In a small linear motor, two steel plates with magnets face each other across a fixed coil blade. This part joins them along one edge and rides with them. Datum: the line of the plates' screws, at mid-length.

- Plates: 84 mm long, 3 mm thick, inner faces 11 mm apart. Each takes four M2 screws on the datum line, at ±10.5 and ±31.5 mm.
- Magnets: 2.7 mm thick on each plate, centred 15.5 mm from the datum line. The plates attract each other with about 200 N.
- Coil blade: 4.8 mm thick. It must keep 0.3 mm of air on each side, and its edge comes within 3.4 mm of the datum line. On the other side there is 4 mm of room.
- Carriage: three M2.5 screws at 0 and ±21 mm pass through both this part and the front plate. They go in through 4.8 mm holes in the rear plate, which also leave room for their heads, 4.5 mm wide and 2.5 mm high. The heads bear on this part.
- The moving mass should stay low; 300 a year.

The height of this bar sets the air gap: 11 − 2 × 2.7 − 4.8 leaves 0.8 mm, or 0.4 mm a side. So it is milled and then ground on both bearing faces, and nickel plated.

No flux has to pass here, because it crosses from magnet to magnet and returns along the plates. Aluminium 6061-T6 therefore does, and saves about 27 g against steel on a bar of 6 × 11 × 84 mm.

The 6 mm width leaves 0.4 mm to the coil blade. The magnets try to tip each plate over the bar's edge, 3 mm from the screws: 200 × 12.5 / 3 = 830 N, or about 210 N for each M2 screw. The M2 threads run in from both faces and meet.

The three carriage screws have counterbores 4.8 mm wide and 1.3 mm deep, which leave 0.6 mm of wall on each side.

The model, in FreeCAD:

```python
"""Track spacer."""

import FreeCAD as App
import Part
from FreeCAD import Vector

LENGTH = 84
SPACER_W = 6
SPACER_H = 11
POLE = 10.5
TRACK_Z, IRON_Z = [-2 * POLE, 0, 2 * POLE], [POLE * i for i in (-3, -1, 1, 3)]
FRONT = Vector(0, -1, 0)

spacer = Part.makeBox(SPACER_W, SPACER_H, LENGTH, Vector(-SPACER_W / 2, -SPACER_H / 2, -LENGTH / 2))

# iron screws
for z in IRON_Z:
    spacer = spacer.cut(Part.makeCylinder(2 / 2, SPACER_H, Vector(0, SPACER_H / 2, z), FRONT))

# track screws
for z in TRACK_Z:
    place = Vector(0, SPACER_H / 2, z)
    spacer = spacer.cut(Part.makeCylinder(2.7 / 2, SPACER_H, place, FRONT))
    spacer = spacer.cut(Part.makeCylinder(4.8 / 2, 1.3, place, FRONT))

result = spacer.removeSplitter()
Part.show(result)
```
